Lower housing of a brick-mounted camera robot, holding its battery and control board. Datum: centre of the underside; x right, y rearward, z up.

- Battery: IEC 6LR61, 48.5 × 26.5 × 17.5 mm, 45 g. It slides in lengthwise from the rear, underside at z 7.5, front end at y −25.35 against foam 20 mm wide.
- Board: 41.2 × 54 × 1 mm, underside at z 25.4. M2 screws at x ±17.5, y −23.3 and 20.7 hold board and lid.
- Lid: 45.7 × 58.7 mm, joint at z 27.9.
- Rear hatch: 35.6 mm wide, seat at y 27.7. M1.6 screws at x ±17.5, z 17.5 turn at every battery change.
- Toy beams clip on at front and sides by two 4.85 mm holes at 8 mm pitch, z 17.
- Toy pins, 4.8 mm: x ±4 and ±12, z 3.3, front and rear. Collars at y ±25; lips latch 6.2 mm further in.
- Survives 0.75 m falls. Quantity: 3,000 a year.

Pegs, posts and battery guides all belong to one open box, so I mould it in ABS. The walls are 1.9 mm at the rim and the floor 1.6 mm. The outside drafts both ways from z 17, where the tool parts through the pegs; their upright splits release with it. Each peg is 5.1 mm across its lip, so its halves spring in by 0.125 mm in a beam.

Two long ribs and the bosses of the pin holes carry the battery at z 7.5, leaving height beneath for the toy pins. Side guides leave about 0.3 mm. Ribs beside the foam stand about 1.1 mm high and stop the battery in a fall.

Four 5 mm posts carry the board and take brass inserts, as do the hatch's bosses, since thread cut in ABS would wear with repeated use. Pockets behind the pin holes let the pins' lips open. A tongue 0.9 mm thick and 1 mm high locates the lid.

CAD program (CadQuery, mm):

```python
"""Tub."""

import math
import cadquery as cq

DRAFT = 0.7
PLAY = 0.1
LEAD_IN = 0.3
INNER_R = 0.5  # between the inside of a wall and its floor
BRICK_PITCH, PEG_D, PIN_HOLE_D, PIN_HOLE_Z = 8, 4.8, 4.85, 3.3
PEG_LENGTH, PEG_SPLIT, PEG_LIP, PEG_SPREAD, PEG_Z = 3.6, 1.7, 0.3, 0.15, 17  # the lip latches in the far counterbore of a thin beam, 3.1 from the wall
PIN_HOLE_DEPTH, PIN_LIP_D, PIN_LIP_ROOM = 6.2, 5.3, 1.6  # a pin's lip springs out behind the barrel
PEG_ROW = [-BRICK_PITCH / 2, BRICK_PITCH / 2]
PIN_HOLE_ROW = [BRICK_PITCH * (k - 1.5) for k in range(4)]
BASE_W = 46
BASE_D = 59
BASE_R = 6.5
FOOT_W, FOOT_D, FOOT_R, FOOT_H = 43.6, 50, 5.5, 6.2
SILL_Z, SEAM_Z = 7.5, 27.9
BASE_WALL = 1.9
FOOT_WALL = 1.6
TONGUE = 0.9
POST_X, POST_FRONT, POST_REAR = 17.5, -23.3, 20.7
POSTS = [(x, y) for y in (POST_FRONT, POST_REAR) for x in (-POST_X, POST_X)]  # each takes a lid screw
POST_D, RIB = 5, 1.2
HATCH_W, HATCH_T, EAR_R, HATCH_SCREW_X, HATCH_SCREW_Z = 35.6, 1.7, 2.5, 17.5, 17.5
HATCH_SEAT = BASE_D / 2 - HATCH_T - PLAY
BOSS_CORE_Y = HATCH_SEAT - 1.8
HATCH_SCREW = 1.6
HATCH_INSERT_L = 3
DRIVER_Z = 25.4
BATTERY_W = 26.5
BATTERY_H = 17.5
PAD = (20, 10, 1)
PAD_RIB_X, PAD_RIB_H = PAD[0] / 2 + 1, 1.2  # the ribs beside a pad take the battery's weight in a fall
FRONT_WALL = -27.35
GUIDE_X = BATTERY_W / 2 + 0.9
BATTERY_Z = SILL_Z + BATTERY_H / 2
SLOPE = math.tan(math.radians(DRAFT))


def block(x0, x1, y0, y1, z0, z1):
    return cq.Workplane().box(x1 - x0, y1 - y0, z1 - z0, centered=False).translate((x0, y0, z0))


def rod(d, start, way, length):
    return cq.Solid.makeCylinder(d / 2, length, cq.Vector(*start), cq.Vector(*way))


def drafted(w, d, r, z0, z1, at=(0, 0), draft=DRAFT, blend=0):
    """A rounded block that has its size at z0 and narrows toward z1, where its edges may be blended."""
    outline = cq.Sketch().rect(w, d)
    if r:
        outline = outline.vertices().fillet(r).reset()
    plane = cq.Plane((*at, z0), (1, 0, 0), (0, 0, math.copysign(1, z1 - z0)))
    part = cq.Workplane(plane).placeSketch(outline).extrude(abs(z1 - z0), taper=draft)
    if blend:
        part = part.faces(">Z" if z1 > z0 else "<Z").edges().fillet(blend)
    return part


def post(d, z0, z1, at):
    """A round boss or cored hole that has its diameter at z1 and grows by the draft toward z0."""
    height = abs(z1 - z0)
    return cq.Solid.makeCone(d / 2 + height * SLOPE, d / 2, height, cq.Vector(*at, z0), cq.Vector(0, 0, math.copysign(1, z1 - z0)))


def bore(d, start, way, depth):
    """A hole with a lead-in at its mouth."""
    mouth = cq.Solid.makeCone(d / 2 + LEAD_IN, d / 2, LEAD_IN, cq.Vector(*start), cq.Vector(*way))
    return cq.Workplane(obj=mouth).union(rod(d, start, way, depth))


def peg():
    """A split toy-brick pin along z, rooted half a millimetre in its wall: a slim shank that flares into a lip, with a lead-in at its tip.
    Each half of the lip has the pin's radius and is set outward, so the two are 5.1 across and close to a circle in a hole."""
    lip, shank = PEG_D / 2, PEG_D / 2 - PEG_LIP
    half = (
        cq.Workplane("XZ")
        .polyline([(0, -0.5), (shank, -0.5), (shank, PEG_LENGTH - 0.75), (lip, PEG_LENGTH - 0.35), (lip, PEG_LENGTH - 0.2), (lip - PEG_SPREAD, PEG_LENGTH), (0, PEG_LENGTH)])
        .close()
        .revolve(360, (0, 0, 0), (0, 1, 0))
        .intersect(block(0, PEG_D, -PEG_D, PEG_D, -1, PEG_LENGTH + 1))
        .translate((PEG_SPREAD, 0, 0))
    )
    return half.union(half.rotate((0, 0, 0), (0, 0, 1), 180)).cut(drafted(PEG_SPLIT, 2 * PEG_D, 0, PEG_LENGTH, -0.1, draft=1, blend=0.5))


def hatch_outline(grow, y0, y1):
    door = (
        cq.Workplane("XZ", origin=(0, y0, (SILL_Z + SEAM_Z) / 2))
        .rect(HATCH_W + 2 * grow, SEAM_Z - SILL_Z - 2 * PLAY + 2 * grow)
        .extrude(y0 - y1)
    )
    ears = (
        cq.Workplane("XZ", origin=(0, y0, 0))
        .pushPoints([(-HATCH_SCREW_X, HATCH_SCREW_Z), (HATCH_SCREW_X, HATCH_SCREW_Z)])
        .circle(EAR_R + grow)
        .extrude(y0 - y1)
    )
    return door.union(ears)


def pin_holes(side):
    return [rod(PIN_HOLE_D, (x, side * (FOOT_D / 2 - PIN_HOLE_DEPTH - 0.2), PIN_HOLE_Z), (0, side, 0), PIN_HOLE_DEPTH + 0.7) for x in PIN_HOLE_ROW]


def lip_rooms():
    """Where the lips of the pins latch"""
    y = FOOT_D / 2 - PIN_HOLE_DEPTH - PIN_LIP_ROOM / 2
    return [drafted(PIN_LIP_D + 0.2, PIN_LIP_ROOM, 0, SILL_Z, PIN_HOLE_Z - PIN_LIP_D / 2, (x, side * y)) for x in PIN_HOLE_ROW for side in (-1, 1)]


def hatch_bores():
    mouths = [(x, HATCH_SEAT, HATCH_SCREW_Z) for x in (-HATCH_SCREW_X, HATCH_SCREW_X)]
    return [
        cq.Workplane(obj=rod(HATCH_SCREW + 1, at, (0, -1, 0), HATCH_INSERT_L)).union(rod(HATCH_SCREW + 0.2, at, (0, -1, 0), HATCH_INSERT_L + 1.3))
        for at in mouths
    ]


def boss_cores():
    """They hollow the hatch's bosses from under the step"""
    return [post(2.1, FOOT_H - 0.5, HATCH_SCREW_Z - 3.5, (side * (HATCH_SCREW_X + 1.2), BOSS_CORE_Y)) for side in (-1, 1)]


def tub_body(inset=0.0):
    upper, lower = [drafted(BASE_W - 2 * inset, BASE_D - 2 * inset, BASE_R - inset, PEG_Z, end) for end in (SEAM_Z, FOOT_H + inset)]
    return upper.union(lower).union(drafted(FOOT_W - 2 * inset, FOOT_D - 2 * inset, FOOT_R - inset, FOOT_H + inset, inset))


top, floor, shrink = SEAM_Z + 1, FOOT_WALL, (SEAM_Z - PEG_Z) * SLOPE
cross_y = FOOT_D / 2 - PIN_HOLE_DEPTH - PIN_LIP_ROOM - RIB / 2 - 0.2

# posts, the battery's guides and rails, the bosses of the pin holes and the walls behind them
ribs = cq.Workplane()
for x, y in POSTS:
    ribs = ribs.union(post(POST_D, floor - 0.3, DRIVER_Z, (x, y)))
    ribs = ribs.union(drafted(4, RIB + 0.4, 0, floor - 0.3, DRIVER_Z - 1, (math.copysign(POST_X + 3, x), y), 0.55))
for side in (-1, 1):
    ribs = ribs.union(drafted(4.7, 7, 0, floor - 0.3, HATCH_SCREW_Z + 2.3, (side * HATCH_SCREW_X, POST_REAR + 4.8)))
    ribs = ribs.union(drafted(3, 3, 0, FOOT_H, HATCH_SCREW_Z - 2.3, (side * (HATCH_SCREW_X + 3), BOSS_CORE_Y)))
    ribs = ribs.union(drafted(RIB + 0.2, 24, 0, floor - 0.3, BATTERY_Z - 4, (side * GUIDE_X, -1)))
    ribs = ribs.union(drafted(RIB + 0.2, 3, 0, FOOT_H, BATTERY_Z + 4, (side * PAD_RIB_X, FRONT_WALL + PAD_RIB_H - 1.5)))
    ribs = ribs.union(drafted(RIB + 0.2, 2 * cross_y, 0, floor - 0.3, SILL_Z, (side * BRICK_PITCH, 0)))
    ribs = ribs.union(drafted(4 * BRICK_PITCH - 2, RIB, 0, floor - 0.3, SILL_Z, (0, side * cross_y)))
    for x in PIN_HOLE_ROW:
        ribs = ribs.union(drafted(BRICK_PITCH - 1.1, PIN_HOLE_DEPTH + 0.2, 0, floor - 0.3, SILL_Z, (x, side * (FOOT_D - PIN_HOLE_DEPTH - 0.2) / 2)))
ribs = ribs.intersect(tub_body(0.5))

part = (
    tub_body()
    .union(drafted(BASE_W - 2 * (BASE_WALL - TONGUE + shrink), BASE_D - 2 * (BASE_WALL - TONGUE + shrink), BASE_R - BASE_WALL + TONGUE - shrink, SEAM_Z, top))
    .cut(drafted(BASE_W - 2 * (BASE_WALL + shrink), BASE_D - 2 * (BASE_WALL + shrink), BASE_R - BASE_WALL - shrink, top, SILL_Z, draft=0.55, blend=INNER_R))
    .cut(drafted(FOOT_W - 2 * FOOT_WALL, FOOT_D - 2 * FOOT_WALL, FOOT_R - FOOT_WALL, SILL_Z, floor, blend=INNER_R))
    .cut(block(-HATCH_W / 2 - PLAY, HATCH_W / 2 + PLAY, BASE_D / 2 - 3, BASE_D, SILL_Z, top))
    .union(ribs)
)


def is_root(edge):
    middle = edge.positionAt(0.5)
    return abs(middle.z - floor) <= 0.01 and -GUIDE_X - RIB <= middle.x <= GUIDE_X + RIB and -cross_y <= middle.y <= cross_y


part = part.edges().filter(is_root).fillet(INNER_R)
for x, y in POSTS:
    part = part.cut(bore(3, (x, y, DRIVER_Z), (0, 0, -1), 4))
    part = part.cut(post(2.4, DRIVER_Z, SILL_Z if y < 0 else floor + 1, (x, y)))
for tool in [hatch_outline(PLAY, HATCH_SEAT, BASE_D), *hatch_bores(), *boss_cores(), *pin_holes(-1), *pin_holes(1), *lip_rooms()]:
    part = part.cut(tool)

front_peg = peg().rotate((0, 0, 0), (1, 0, 0), 90)
for at in PEG_ROW:
    part = part.union(front_peg.translate((at, -BASE_D / 2, PEG_Z)))
    for side in (-1, 1):
        part = part.union(front_peg.rotate((0, 0, 0), (0, 0, 1), side * 90).translate((side * BASE_W / 2, at, PEG_Z)))

result = part
```
